Room air enters a cabinet's filter fan through this part, which also holds the filter mat and opens for changing it. Datum: fan axis and the door's outer face, z inward, mm.
- It fills a frame opening 279.4 square. The frame is 2 thick, with its back at z = -5, and is notched 14 wide at x = ±127 up to y = 143.5.
- Pivot seats 5.3 high at y = -136.9, z = -2.3, out to x = ±142.
- When shut it stops on the housing at z = -3, above y = 139.5 at x = ±127.
- The mat's floor is at z = 22; the 12 thick mat is to be squeezed to 10.
- Opens by 30° or more with bare fingers and at most 30 N, then stays attached.
- Splashes run off outside; 600 m³/h passes.
- Indoors, -15 to +55 °C. 20,000 a year.

Everything here can be one moulding in ABS V0, sprung parts included. Twelve slats at 22.8 mm pitch rise 16 mm over the 19 mm depth, about 40°, so drops run down and outward. A small hook along each slat's inner edge catches drops that the air carries up. The two mould halves meet between the slats, so these need no slides.

Pins of 4.8 mm turn in the seats. Two lugs beside them meet the frame's back flat at 35° and stop the fall.

At the top, two lengths of rail about 31 mm long are slit free at one end and carry barbs. These reach 1.8 mm behind the frame. Their ramps are 24° going in and 45° coming out, so it shuts easily and opens on a firm pull, which I put at 24 N and still have to test. A finger lip sits between them.

Shut, its back squeezes the mat to 10 mm; two ears stop it going further in.

CAD program (FreeCAD, mm):

```python
"""Grille."""

import math
import FreeCAD as App
import Part
from FreeCAD import Vector

WALL = 2
FACE = 320
FRONT = -7
FRAME_BACK = FRONT + WALL
GROOVE_Z = -3
GRILLE_W, GRILLE_TOP, GRILLE_BACK = 277.4, 139, 12
SLATS, SLAT_PITCH, SLAT_Y, SLAT_RISE, GRILLE_RIBS, RIB_T = 12, 22.8, -136.8, 16, (-69, 0, 69), 1.8
PIVOT_Y, PIVOT_Z, PIN_D, PIN_END = -136.9, -2.3, 5, 141.9
GRILLE_FOOT, RAIL_Y = PIVOT_Y - PIN_D / 2, SLAT_Y + SLATS * SLAT_PITCH
GRILLE_HEEL = ((GRILLE_FOOT, PIVOT_Z), (GRILLE_FOOT + 0.3, PIVOT_Z - 1), (SLAT_Y, FRONT))
GRILLE_OPENS, STAY_R, STAY_END = 35, (20, 25), 141.6
EAR_X, EAR_W, EAR_TOP, EAR_Z = 127, 12, 142.5, GROOVE_Z - 0.2
PULL_X, PULL_Y = 34, 132.4
TOP_RIBS = sorted((*GRILLE_RIBS, -PULL_X, PULL_X))
CATCH_X = 40.5
CATCH_W = 6
CATCH_BARB = 2.5
CATCH_SLIT = 2.4
CATCH_TIP, CATCH_ROOT = PULL_X + RIB_T / 2 + CATCH_SLIT, GRILLE_RIBS[-1] - RIB_T / 2


def drafted(width, depth, z0, z1, draft):
    """A block of that size at z0, which narrows toward z1."""
    x, y = width / 2, depth / 2
    inset = abs(z1 - z0) * math.tan(math.radians(draft))
    (low, xl, yl), (high, xh, yh) = sorted([(z0, x, y), (z1, x - inset, y - inset)])
    # a wedge narrows along y, so it is stood up along z
    block = Part.makeWedge(-xl, low, -yl, -yh, -xh, xl, high, yl, yh, xh)
    return block.rotated(Vector(0, 0, 0), Vector(1, 0, 0), 90)


def bar(points, width):
    """A profile of (y, z) points, so wide along x."""
    corners = [Vector(-width / 2, y, z) for y, z in points]
    return Part.Face(Part.makePolygon(corners + corners[:1])).extrude(Vector(width, 0, 0))


def grille_bays(ribs, z0, z1):
    """The room between the cheeks and those ribs."""
    edge = GRILLE_W / 2 - RIB_T
    spans = zip((-edge, *(x + RIB_T / 2 for x in ribs)), (*(x - RIB_T / 2 for x in ribs), edge))
    return [drafted(x1 - x0, FACE, z0, z1, 0.5).translated(Vector((x0 + x1) / 2, 0, 0)) for x0, x1 in spans]


def split(room, bays):
    """The solids of a room that lie in the bays."""
    return [solid for bay in bays for solid in room.common(bay).Solids]


def louvre_gaps(side):
    """The room between the slats that opens to the front (side -1) or to the mat (side 1). Each slat ends in a hook that catches drops."""
    back, hook = GRILLE_BACK, SLAT_RISE + 4.7
    if side < 0:
        gap = [(2.6, FRONT), (SLAT_RISE + 1.1, back - 1.8), (hook - 1.6, back - 1.8), (hook - 1.4, back - 3.5), (hook, back - 3.5), (SLAT_PITCH, FRONT)]
        rows = [(k, gap) for k in range(SLATS)]
    else:
        gap = [(SLAT_PITCH, FRONT), (hook, back - 3.5), (hook - 0.2, back)]
        rows = [(k, gap + [(SLAT_PITCH + (SLAT_RISE if k < SLATS - 1 else 0.2), back)]) for k in range(SLATS)]
        rows.append((0, [(0, FRONT), (SLAT_RISE, back), (-5, back), (-5, FRONT)]))
    bays, top_bays = (grille_bays(ribs, *(FRONT, back)[::-side]) for ribs in (GRILLE_RIBS, TOP_RIBS))
    gaps = []
    for k, points in rows:
        row = bar(points, GRILLE_W).translated(Vector(0, SLAT_Y + k * SLAT_PITCH, 0))
        gaps += split(row, bays if k < SLATS - 1 else top_bays)
    return gaps


def pull_hollows():
    """The room behind the finger lip and under the catches' tips, and the slits that free these from the top rail."""
    room = bar([(PULL_Y, FRAME_BACK), (RAIL_Y + 0.1, FRAME_BACK), (RAIL_Y + 0.3, GRILLE_BACK), (PULL_Y - 0.9, GRILLE_BACK)], 2 * PULL_X)
    tips = bar([(PULL_Y, FRAME_BACK), (RAIL_Y, FRAME_BACK), (RAIL_Y, GRILLE_BACK), (PULL_Y - 0.9, GRILLE_BACK)], GRILLE_W)
    room = room.fuse(tips.common(drafted(CATCH_TIP + CATCH_ROOT, FACE, GRILLE_BACK, FRONT, 3)))
    slit = drafted(CATCH_SLIT, 5, GRILLE_BACK, FRONT, 0.5)
    slits = [slit.translated(Vector(side * (CATCH_TIP - CATCH_SLIT / 2), GRILLE_TOP - 1, 0)) for side in (1, -1)]
    return [*split(room, grille_bays(TOP_RIBS, GRILLE_BACK, FRONT)), *slits]


def stay_profile():
    """(y, z) of a stay lug, whose face lies flat on the frame's back when the grille is open."""
    swing = App.Placement(Vector(0, PIVOT_Y, PIVOT_Z), App.Rotation(Vector(1, 0, 0), GRILLE_OPENS))
    near, far = (swing.multVec(Vector(0, r, FRAME_BACK - PIVOT_Z)) for r in STAY_R)
    return [(near.y - WALL, near.z), (near.y, near.z), (far.y, far.z), (far.y, GRILLE_BACK), (near.y - WALL, GRILLE_BACK)]


def make_grille():
    grille = bar([(GRILLE_TOP, FRONT), (GRILLE_TOP - 0.5, GRILLE_BACK), (GRILLE_FOOT + 0.5, GRILLE_BACK), *GRILLE_HEEL], GRILLE_W)
    grille = grille.cut(louvre_gaps(-1) + louvre_gaps(1))

    cheek = GRILLE_W / 2
    stay = bar(stay_profile(), STAY_END - cheek)
    barb = bar([(-1, -CATCH_BARB - 1), (CATCH_BARB, 0), (CATCH_BARB - 0.1, 0.6), (-1, 8.2)], CATCH_W)
    ear = bar([(GRILLE_TOP - 1, FRONT), (EAR_TOP - 0.1, FRONT), (EAR_TOP, EAR_Z), (GRILLE_TOP - 1, EAR_Z)], EAR_W)
    added = []
    for side in (1, -1):
        # pivot pins and stay lugs
        added.append(Part.makeCylinder(PIN_D / 2 - 0.1, PIN_END - cheek, Vector(side * cheek, PIVOT_Y, PIVOT_Z), Vector(side, 0, 0)))
        added.append(stay.translated(Vector(side * (cheek + STAY_END) / 2, 0, 0)))
        # barbs: 45 degrees behind the frame, 24 on the way in
        added.append(barb.translated(Vector(side * CATCH_X, GRILLE_TOP, EAR_Z)))
        # ears that meet the housing when the grille is shut
        added.append(ear.translated(Vector(side * EAR_X, 0, 0)))
    # finger lip
    added.append(bar([(PULL_Y + 0.5, FRONT), (PULL_Y, FRAME_BACK), (GRILLE_TOP - 1, FRAME_BACK), (GRILLE_TOP - 1, FRONT)], 2 * PULL_X))

    grille = grille.fuse(added).removeSplitter()
    return grille.cut(pull_hollows()).removeSplitter()


result = make_grille()
Part.show(result)
```
